Anchors a door closer's forearm to the frame head above the door.
- Frame: a flat timber strip 30 mm high; two 4.8 mm screws with 9.1 mm heads, driven from the front.
- Pivot: a 5 mm pin parallel to the frame and upright, its axis 14.5 mm off the frame. It is riveted in place, with a 4 mm tail at its lower end.
- On the pin, between the supports: a stack of liner and spacers that needs 11 mm.
- The forearm's eye has a 6.5 mm radius and swings on the pin.
- Load: 770 N, nearly square to the frame, in or out.
- Turning the part over should shift the pin sideways by 8 mm, for a change of leverage.
- Visible, indoors; 50,000 a year.

Supporting the pin at both ends keeps it from being bent like a cantilever, so the shoe is a U: a back plate on the frame and two cheeks. One strip of 1.5 mm DC01 gives all three in a progressive die, and nickel plating follows.

The 11 mm stack plus two cheeks makes it 14 mm high, well within the strip. The same gap lets the 9.1 mm screw heads in. The back is 52 mm long, with 5.5 mm holes 36 mm apart, one on each side of the pin.

The pin stands 4 mm off the middle, so turning the shoe over moves it 8 mm. From 5 mm deep heels the cheeks taper to a nose of 6 mm radius around the pin.

The upper cheek has a 5 mm hole and the lower one 4 mm, which gives the pin's shoulder a seat. Bearing pressure there is 385 / (4 × 1.5) = 64 MPa.

The model, in CadQuery:

```python
"""Shoe."""

from math import acos, atan2, cos, hypot, sin
import cadquery as cq

FIX_D = 5.5
SHOE_L, SHOE_H, SHOE_T, SHOE_R = 52, 14, 1.5, 0.8
SHOE_REACH = 14.5
SHOE_NOSE_R = 6
SHOE_HEEL = 5
SHOE_HOLES, SHOE_OFFSET = 36, 4  # the pin is off centre: turning the shoe over changes the leverage
SHOE_PIN_D = 5
SHOE_TAIL_D = 4


def shoe_cheek():
    """The shoe seen from above; the frame's face is y = 0."""
    rise, nose = SHOE_REACH - SHOE_HEEL, []
    for side in (-1, 1):
        span = SHOE_L / 2 - side * SHOE_OFFSET
        touch = acos(SHOE_NOSE_R / hypot(span, rise)) - atan2(rise, span)
        nose.append((SHOE_OFFSET + side * SHOE_NOSE_R * cos(touch), -SHOE_REACH - SHOE_NOSE_R * sin(touch)))
    return (
        cq.Workplane("XY", origin=(0, 0, -SHOE_H / 2))
        .moveTo(*nose[0])
        .lineTo(-SHOE_L / 2, -SHOE_HEEL)
        .lineTo(-SHOE_L / 2, 0)
        .lineTo(SHOE_L / 2, 0)
        .lineTo(SHOE_L / 2, -SHOE_HEEL)
        .lineTo(*nose[1])
        .threePointArc((SHOE_OFFSET, -SHOE_REACH - SHOE_NOSE_R), nose[0])
        .close()
    )


shoe = (
    shoe_cheek()
    .extrude(SHOE_H)
    .edges("|Z").edges(">>Y[-2]").fillet(SHOE_T)
    .edges("|X").edges(">Y").fillet(SHOE_R + SHOE_T)
)
channel = (
    cq.Workplane("XY")
    .box(2 * SHOE_L, SHOE_L, SHOE_H - 2 * SHOE_T)
    .edges("|X").fillet(SHOE_R)
    .translate((0, -SHOE_T - SHOE_L / 2, 0))
)
shoe = (
    shoe.cut(channel)
    .copyWorkplane(cq.Workplane("ZX"))
    .pushPoints([(0, -SHOE_HOLES / 2), (0, SHOE_HOLES / 2)])
    .hole(FIX_D)
    .copyWorkplane(cq.Workplane("XY", origin=(0, 0, SHOE_H / 2)))
    .pushPoints([(SHOE_OFFSET, -SHOE_REACH)])
    .cboreHole(SHOE_TAIL_D, SHOE_PIN_D, SHOE_H / 2)
)

result = shoe
```
